- Ties the two arms of a welded steel idler fork together and anchors the M16 stud that a track's tension spring pushes against.
- The arms' inner faces are 102 mm apart; the arms are 32 mm wide here.
- Stud axis: 36 mm from the inner arm's face (datum), on the arms' centreline, pointing along the fork toward the idler.
- Tension nuts run up to the bridge's idler-side face. The fork's hub begins 13 mm behind that face.
- Push along the stud: 1,570 N at rest, 2,330 N when the idler recoils fully.
- Outdoor dirt and wet; painted together with the fork.
- Yearly need: 100.

Only 13 mm lies between the nuts' end position and the hub, so the bridge is 12 mm plate. S355 welds straight to the arms. It is laser-cut to 102 x 32 mm: the length fills the gap and the width matches the arms.

The stud's hole, tapped M16, is 36 mm from one end, because the spring must push in line with the track rather than midway between the arms. Taken as simply supported, the worst moment is 2,330 x 36 x 66 / 102 = 54 N m. Across the hole 16 mm of width remains, so the stress is 54,000 / 384 = 141 MPa, well under the 355 MPa yield. The welded ends lower it further. Twelve millimetres of thread is ample for the push.

The model, in OpenSCAD:

```openscad
// Fork bridge. Across the fork, x from the track's middle; the tension stud stands in it.

$fn = 96;

TRACK_X = 270;
ARM_X = 224;
ARM_T = 10;
FORK_X = 336;
FORK_W = 32;
FORK_BRIDGE_T = 12;
STUD_D = 16;
eps = 0.01;

module drill(d, z0, z1) {
    translate([0, 0, z0 - eps])
        cylinder(d = d, h = z1 - z0 + 2 * eps);
}

difference() {
    translate([ARM_X + ARM_T - TRACK_X, -FORK_W / 2, 0])
        cube([FORK_X - ARM_X - ARM_T, FORK_W, FORK_BRIDGE_T]);
    drill(STUD_D, 0, FORK_BRIDGE_T);
}
```
